Under a hexacopter's hub hangs a carrier for a 1 kg battery, 160 x 50 mm, strapped on top with 30 mm straps, and for a 1.5 kg camera below, which together pull with 75 N in a hard landing. From its centre, with y along the battery, it is screwed up to four brackets with M3 at (±48.0, ±46.9) mm; four 8 mm landing struts cross its top face at (±79, ±67) mm, leaning outward and down by 24.5 degrees in a direction 33 degrees from x, and must not rub. The camera's rubber buffers need 6 mm holes on rectangles of 52 x 86, 65 x 114 and 38 x 152 mm, the long side along y. We build 50 a year and can't cut carbon or glass.

Most of this part is holes at given places, so it is a flat plate routed from phenolic laminate. At 3 mm thick it has ample reserve: 75 N midway between screws 96 mm apart gives 37.5 x 31.5 = 1,181 N mm at the row of 20 mm holes, and over the 54 mm left there between the lines of screws that is 1,181 x 6 / (54 x 3²) = 15 MPa.

It is 192 mm long to carry the whole battery, and 106 mm wide at the middle. Four rounded ears reach out to surround the struts. A strut that leans through 3 mm of plate sweeps 10.2 mm, so its hole is 11 mm, centred on the axis at half thickness.

The strap slots are 35 mm long with round ends, which leaves 31.5 mm straight for a 30 mm strap. They stand in two rows on each side, the inner ones 71.5 mm apart, clear of the battery. Twelve 6 mm holes serve the three buffer patterns. Eight larger holes lighten the middle, and each end has one more slot.

CAD program (build123d, mm):

```python
"""Tray."""

import math
from build123d import *

M3_HOLE = 3.2
THICK_T = 3  # of the tray
EDGE_R = 2  # on the tray's corners
TRAY_L, TRAY_END_W, TRAY_W, TRAY_CHAMFER = 192, 90, 106, 10
EAR_R = 10
TRAY_HOLE_X, TRAY_HOLES = 16.5, ((20, 20), (62.5, 16))  # along the tray, diameter
DAMPER_HOLE_D, DAMPER_HOLES = 6, ((26, 43), (32.5, 57), (19, 76))
STRAP_SLOT, STRAP_SLOT_XS, STRAP_SLOT_Y = (35, 3.5), (37.5, 45.5), 24
END_SLOT, END_SLOT_AT = (18, 4), 76
STRUT_HOLE_D = 11
STRUT_AT = (79, 67)  # where a strut's axis meets the tray's top
STRUT_LEAN, STRUT_SPLAY = 24.5, 33  # from upright; from the x axis in plan
TRAY_SCREW_AT = -37


def sin(degrees):
    return math.sin(math.radians(degrees))


def cos(degrees):
    return math.cos(math.radians(degrees))


def tan(degrees):
    return math.tan(math.radians(degrees))


CORNERS = [(1, 1), (-1, 1), (-1, -1), (1, -1)]


def mirrored(x, y):
    return [(sx * x, sy * y) for sx, sy in CORNERS]


def along_bracket(s):
    """The point in plan that lies s outward of a strut's axis, along its bracket."""
    return STRUT_AT[0] + s * cos(STRUT_SPLAY), STRUT_AT[1] + s * sin(STRUT_SPLAY)


x, y = STRUT_AT
ear_back = (x + EAR_R * sin(STRUT_SPLAY), y - EAR_R * cos(STRUT_SPLAY))
with BuildPart() as plate:
    with BuildSketch():
        with BuildLine():
            Polyline((0, 0), (0, TRAY_L / 2), (TRAY_END_W / 2 - TRAY_CHAMFER, TRAY_L / 2), (TRAY_END_W / 2, TRAY_L / 2 - TRAY_CHAMFER), (TRAY_END_W / 2, y + EAR_R), (x, y + EAR_R))
            ThreePointArc((x, y + EAR_R), (x + EAR_R, y), ear_back)
            Polyline(ear_back, (TRAY_W / 2, ear_back[1] - (ear_back[0] - TRAY_W / 2) * tan(STRUT_SPLAY)), (TRAY_W / 2, 0), (0, 0))
        make_face()
        fillet([v for v in vertices() if 0 < v.X < x - EAR_R and v.Y > 0], EDGE_R)
        mirror(about=Plane.YZ)
        mirror(about=Plane.XZ)
        for along, diameter in TRAY_HOLES:
            with Locations(mirrored(TRAY_HOLE_X, along)):
                Circle(diameter / 2, mode=Mode.SUBTRACT)
        with Locations([spot for across in STRAP_SLOT_XS for spot in mirrored(across, STRAP_SLOT_Y)]):
            SlotOverall(*STRAP_SLOT, rotation=90, mode=Mode.SUBTRACT)
        with Locations((0, END_SLOT_AT), (0, -END_SLOT_AT)):
            SlotOverall(*END_SLOT, mode=Mode.SUBTRACT)
    extrude(amount=THICK_T)
    with Locations(mirrored(*along_bracket(THICK_T / 2 * tan(STRUT_LEAN)))):
        Hole(STRUT_HOLE_D / 2)
    with Locations([spot for hole in DAMPER_HOLES for spot in mirrored(*hole)]):
        Hole(DAMPER_HOLE_D / 2)
    with Locations(mirrored(*along_bracket(TRAY_SCREW_AT))):
        Hole(M3_HOLE / 2)

result = plate.part
```
